Three fork-shaped light sensors beside a slide tell where its table is. This part rides on the table and interrupts their beams. Datum: middle of the slide's underside with the table at mid travel, x along the travel, z up.

- Table side face, y = 20, 40 mm long: M2 threads at x = ±6.5, z = 16.6, for cap screws with 3.8 mm heads.
- Sensors at x = −10.5, −4 and 10.5. Each gap is 2 mm wide about y = 24.4, open upward from z = 10.3 to 13.7.
- Outer sensors must trip 0.2 mm beyond ±6.5 mm of travel, adjustable by 0.5 mm.
- A fixed cover's lip ends at y = 25.6, about z = 19. The opening between it and the table should be mostly closed.
- Other parts pass over at z = 20.2.
- 450 a year.

The trip points set the blade's width. A sensor at 10.5 mm must be reached after 6.7 mm, so the blade extends 3.8 mm each side of centre, 7.6 mm in all. That also leaves 0.8 mm beside the screw heads for a key.

Stainless sheet of 0.5 mm leaves 0.75 mm on each side in the gap. The blade hangs down to z = 11.2, which is 2.5 mm into the fork and 0.9 mm off its floor.

One laser-cut blank is folded twice. A leg lies on the table and a flat top, 39 mm long, roofs over the sensors to within 1.2 mm of the cover's lip. It stays at z = 19.6, under whatever passes. Reliefs of 1 mm beside the blade let it fold down alone.

Slots of 3.6 mm let the flag slide about 0.8 mm each way for setting.

The part in CadQuery (millimetres):

```python
"""Sensor flag."""

import cadquery as cq

CLEAR = {1.6: 1.8, 2: 2.2, 2.5: 2.9, 3: 3.5}
FOIL = 0.5
SIZE = 40
HALF = SIZE / 2
HEIGHT = 20
TABLE_SIDE_X, TABLE_SIDE_Z = 6.5, 16.6
SENSOR_Y = 24.4
BLADE_L, BLADE_Z = 7.6, 11.2
FLAG_L, FLAG_TOP_Z, FLAG_LEG_Z, FLAG_RELIEF = 39, 19.6, 14.2, 1
FLAG_SLOT = 3.6  # the limits are set by sliding the flag
GUARD_Y = 29.5
BOTH = (-1, 1)


def folded(line, t, width):
    """A sheet along a centre line in YZ with square bends of inside radius t."""
    points = [cq.Vector(*p) for p in line]
    ways = [(b - a).normalized() for a, b in zip(points, points[1:])]
    lefts = [cq.Vector(-w.y, w.x) * (t / 2) for w in ways]
    shifts = [lefts[0], *(a + b for a, b in zip(lefts, lefts[1:])), lefts[-1]]
    outline = [p - s for p, s in zip(points, shifts)] + [p + s for p, s in zip(points, shifts)][::-1]
    sheet = cq.Workplane("YZ").polyline(outline).close().extrude(width / 2, both=True)
    for p, a, b in zip(points[1:], ways, ways[1:]):
        inward = (b - a) * (t / 2)
        for corner, radius in ((p + inward, t), (p - inward, 2 * t)):
            nearest = cq.selectors.NearestToPointSelector((0, corner.x, corner.y))
            sheet = sheet.edges("|X").edges(nearest).fillet(radius)
    return sheet


FLAG_LINE = [
    (HALF + FOIL / 2, FLAG_LEG_Z),
    (HALF + FOIL / 2, FLAG_TOP_Z - FOIL / 2),
    (SENSOR_Y, FLAG_TOP_Z - FOIL / 2),
    (SENSOR_Y, BLADE_Z),
]

# reliefs beside the blade
relief = (
    cq.Workplane("XY")
    .box(
        BLADE_L + 2 * FLAG_RELIEF,
        GUARD_Y - SENSOR_Y + FLAG_RELIEF,
        HEIGHT,
        centered=(True, False, False),
    )
    .translate((0, SENSOR_Y - FLAG_RELIEF, 0))
)

slots = (
    cq.Workplane("XZ", origin=(0, HALF, 0))
    .pushPoints([(i * TABLE_SIDE_X, TABLE_SIDE_Z) for i in BOTH])
    .slot2D(FLAG_SLOT, CLEAR[2])
    .extrude(-FOIL)
)

flag = (
    folded(FLAG_LINE[:3], FOIL, FLAG_L)
    .cut(relief)
    .union(folded(FLAG_LINE, FOIL, BLADE_L))
    .cut(slots)
)

result = flag
```
